Design the upper shell of a drone's front right arm; a cover closes it from below at z 28. Sizes are from the motor's axis at ground level: x outward, y aft, z up. The root, x -87 to -72, y -18 to 22.5, slides into a socket whose roof is at z 32.65. M2.5 bolts come up through the cover's floor, top face z 25.6, at x -82, y -11.3 and 15.8. The motor stands at z 34.5 on a 23 mm base with M2 threads in pairs 12 and 16 mm apart; its shaft clip needs a 6 mm hole, and three 1.2 mm wires drop at x -7.9. Inside go a plug 14 by 5 mm with side lugs at the root, and a light board 30.6 by 5 mm behind a 27 mm lens in the leading edge at x -33. Screws rise from the foot at x -17.3 and 8.3, y 0. Thrust is 5 N upward, and crashes are frequent. Yearly need: 20,000.

Thrust puts 5 N × 72 mm = 0.36 N m on the socket's mouth, and crashes will exceed that, so I want stiffness at low mass. Glass-filled nylon, PA6-GF30, moulded as a hollow shell with 1.6 mm walls, gives it. Two windows with a slanting bar between them turn the arm into a truss and let the propeller's air through.

The motor stands on a raised pad 2.6 mm thick. Its four slots take both screw spacings, so the motor can be turned to suit its wires, which drop through a 3 by 5 mm hole.

The bolts pull on brass inserts in bosses that reach down to the cover's floor. Tightening them clamps shell and cover together without bending either. Two more bosses take the cover's screws and reach 1 mm past the joint to locate it, and another two take the foot's. Ribs behind the plug's lugs stop it from being pushed in when the arm is plugged, and others trap the light board.

The part in CadQuery (millimetres):

```python
"""Front right arm: a left arm drawn with x outward, then mirrored, so that in the result x runs inward from the motor's axis."""

import math
import cadquery as cq

ROTOR_X = 95
WALL, SKIN = 1.6, 1.4
DRAFT, LOW_DRAFT, NOTCH_DRAFT = 1.5, 0.6, 3
PLAY = 0.15
BOSS_D = 4.6
PILOT = {2: 1.65, 2.2: 1.8}
INSERT_HOLE_D = {2: 3, 2.5: 3.5}
PILOT_L = 1
ARM_BOTTOM, SEAM, ARM_TOP = 24, 28, 32.5
ARM_EDGE = 2.4
ARM_FLOOR, ARM_CEILING = ARM_BOTTOM + WALL, ARM_TOP - WALL
TONGUE_X, COLLAR_X = 8, 23
ROOT, MOUTH = TONGUE_X - ROTOR_X, COLLAR_X - ROTOR_X
TONGUE = (-18, 22.5)  # leading and trailing edge of the front root
ARM_OUTLINE = [(ROOT, -18, 3), (2.5, -18, 24), (24.5, 3, 8), (19.5, 12.5, 5), (MOUTH + 4, 22.5, 30), (ROOT, 22.5, 3)]
ARM_WINDOWS = [
    [(-58, -10, 2), (-36, -10, 1.2), (-52, 10, 1.5), (-58, 10.5, 2)],
    [(-42, 9, 1.2), (-27, -9.5, 1.5), (-21.5, -9.5, 2), (-21.5, 7.5, 2)],
]
PAD_TOP, PAD_D, PAD_FOOT_D, PAD_UNDER, PAD_RECESS_D = 34.5, 24, 26.2, 31.9, 20.8
BOLT_X, BOLT_SPAN, BOLT_BOSS_D = 13, 27, 6.4
PLUG_W = 14
PLUG_LUG = (WALL + 0.1, 2, 16.6, 4)  # from the root's end, length, width, height
PHASE_HOLE = (-8.6, 3, 5)  # x, length, width
COVER_SCREWS = [(-61.6, -7), (-39.5, 0)]
LIGHT_X = 62
LENS_L = 27
LENS_T = 1.7
LIGHT_BOARD_L = 30.6
LIGHT_BOARD_T = 0.8
LIGHT_BOARD_Y = 3.7
FOOT_SCREWS = [(-17.3, 0), (8.3, 0)]


def tan(degrees):
    return math.tan(math.radians(degrees))


def box_corners(u0, u1, v0, v1, radius=0):
    return [(u0, v0, radius), (u1, v0, radius), (u1, v1, radius), (u0, v1, radius)]


def centred(u, v, width, length, radius=0):
    return box_corners(u - width / 2, u + width / 2, v - length / 2, v + length / 2, radius)


def neighbours(corners):
    """Each corner with its radius, and the unit ways into it and out of it."""
    spots = [cq.Vector(u, v) for u, v, _ in corners]
    return [
        (p, c[2], (p - a).normalized(), (b - p).normalized())
        for c, a, p, b in zip(corners, spots[-1:] + spots, spots, spots[1:] + spots[:1])
    ]


def inset(corners, by):
    """The outline moved inward all round; outward if by is negative."""
    moved = []
    for p, radius, into, out in neighbours(corners):
        q = p + cq.Vector(-into.y - out.y, into.x + out.x) * (by / (1 + into.dot(out)))
        moved.append((q.x, q.y, max(radius - by, 0.2)))
    return moved


def outline(corners, level=0):
    """A closed wire of the outline, at that level."""
    ends = []
    for p, radius, into, out in neighbours(corners):
        leg = radius * math.tan(math.acos(into.dot(out)) / 2)
        ends.append((p - into * leg, p + out * leg, radius))
    start = ends[-1][1]
    sketch = cq.Workplane("XY", origin=(0, 0, level)).moveTo(start.x, start.y)
    for a, b, radius in ends:
        sketch = sketch.lineTo(a.x, a.y)
        if radius:
            sketch = sketch.tangentArcPoint((b.x, b.y), relative=False)
    return sketch.close()


def drafted(corners, start, end, draft=DRAFT):
    """A drafted block: the outline at start, and what the draft leaves of it at end."""
    shrink = abs(end - start) * tan(draft)
    corners = [(u, v, max(radius, shrink + 0.35)) for u, v, radius in corners]
    wires = [outline(corners, start).val(), outline(inset(corners, shrink), end).val()]
    return cq.Workplane(obj=cq.Solid.makeLoft(wires, True))


def pegs(points, diameter, start, end, draft=LOW_DRAFT):
    """Round bosses or core pins: that diameter at start, narrowing toward end."""
    height = abs(end - start)
    base, way = cq.Vector(0, 0, start), cq.Vector(0, 0, math.copysign(1, end - start))
    if draft:
        peg = cq.Solid.makeCone(diameter / 2, diameter / 2 - height * tan(draft), height, base, way)
    else:
        peg = cq.Solid.makeCylinder(diameter / 2, height, base, way)
    return cq.Workplane("XY").pushPoints(points).eachpoint(lambda loc: peg.moved(loc), True)


def rib(corners):
    """A rib from the seam up to the ceiling."""
    return outline(corners, SEAM).extrude(ARM_CEILING - SEAM)


middle = sum(TONGUE) / 2
arm_bolts = [(BOLT_X - ROTOR_X, middle + k * BOLT_SPAN / 2) for k in (1, -1)]
LIGHT_IN_ARM = (LIGHT_X - ROTOR_X, TONGUE[0], 0)
LENS_NOTCH = box_corners(-LENS_L / 2 - 0.35, LENS_L / 2 + 0.35, -1.5, LENS_T + 0.35)

# The room inside half a truss, from the seam to that far under its outer face
room = drafted(inset(ARM_OUTLINE, WALL), SEAM, ARM_CEILING).faces(">Z").edges().fillet(ARM_EDGE - WALL)
for window in ARM_WINDOWS:
    room = room.cut(drafted(inset(window, -WALL), ARM_CEILING, SEAM))

# The hollow truss between its rim at the seam and its outer face
left = drafted(ARM_OUTLINE, SEAM, ARM_TOP).faces(">Z").edges().fillet(ARM_EDGE)
for window in ARM_WINDOWS:
    left = left.cut(drafted(window, ARM_TOP, SEAM))
flat = left.faces(">Z").val()
left = left.newObject([e for wire in flat.innerWires() for e in wire.Edges()]).fillet(1)
left = left.cut(room)

# Ways for the plug, and for the lens
left = left.cut(drafted(centred(ROOT, middle, 2 * WALL + 1.6, PLUG_W + 0.5), SEAM, ARM_CEILING, NOTCH_DRAFT))
left = left.cut(drafted(LENS_NOTCH, SEAM, ARM_TOP + 0.5, NOTCH_DRAFT).translate(LIGHT_IN_ARM))

# Motor pad, slotted for M2 screws 12 and 16 apart
pad = (
    cq.Workplane("XZ")
    .moveTo(PAD_D / 2, PAD_TOP)
    .radiusArc((PAD_FOOT_D / 2, ARM_TOP - 0.1), -4)
    .lineTo(PAD_FOOT_D / 2 + 0.04, ARM_CEILING)
    .lineTo(0, ARM_CEILING)
    .lineTo(0, PAD_TOP)
    .close()
    .revolve(360, (0, 0), (0, 1))
)
slots = (
    cq.Workplane("XY", origin=(0, 0, PAD_UNDER))
    .circle(3)
    .polarArray(7, 45, 360, 4)
    .slot2D(2 + 2.2, 2.2)
    .extrude(PAD_TOP - PAD_UNDER)
)
phase_hole = outline(centred(PHASE_HOLE[0], 0, *PHASE_HOLE[1:], 1), PAD_UNDER).extrude(PAD_TOP - PAD_UNDER)
left = (
    left.union(pad)
    .cut(pegs([(0, 0)], PAD_RECESS_D, ARM_CEILING, PAD_UNDER, 5))
    .cut(slots)
    .cut(phase_hole)
)

# Bosses for the arm bolts' inserts and the foot screws
left = left.union(pegs(arm_bolts, BOLT_BOSS_D, ARM_CEILING + 0.5, ARM_FLOOR))
for x, y in arm_bolts:
    left = left.union(rib(box_corners(ROOT + WALL / 2, x, y - 2.3, y + 2.3)))
left = (
    left.cut(pegs(arm_bolts, INSERT_HOLE_D[2.5], ARM_FLOOR, ARM_CEILING + 0.2, 0))
    .union(pegs(FOOT_SCREWS[1:], BOSS_D, PAD_UNDER, ARM_FLOOR))
    .union(pegs(FOOT_SCREWS[:1], BOSS_D, ARM_CEILING, ARM_FLOOR))
    .cut(pegs(FOOT_SCREWS, PILOT[2], ARM_FLOOR, ARM_CEILING, 0))
)

# Bosses for the cover's screws
left = left.union(pegs(COVER_SCREWS, BOSS_D + 0.08, ARM_CEILING, SEAM - PILOT_L))
left = left.cut(pegs(COVER_SCREWS, PILOT[2], SEAM - PILOT_L, ARM_CEILING + 0.4, 0))

# Ribs behind the plug's lugs, and round the light board
stop = ROOT + PLUG_LUG[0] + PLUG_LUG[1] + 0.1
for k in (1, -1):
    left = left.union(
        rib(box_corners(stop, stop + 1.2, middle + k * (PLUG_W / 2 + 0.1), middle + k * (BOLT_SPAN / 2 - 2.2)))
    )
tip, back = LIGHT_BOARD_L / 2 + 0.2, LIGHT_BOARD_Y + LIGHT_BOARD_T + PLAY
light_ribs = [box_corners(k * tip, k * (tip + SKIN), WALL / 2, LIGHT_BOARD_Y + 0.6) for k in (1, -1)]
light_ribs += [box_corners(x, x + SKIN, back, back + 2.4) for x in (-9.2, 7.8)]
for corners in light_ribs:
    left = left.union(rib(corners).translate(LIGHT_IN_ARM))

result = left.mirror("YZ")
```
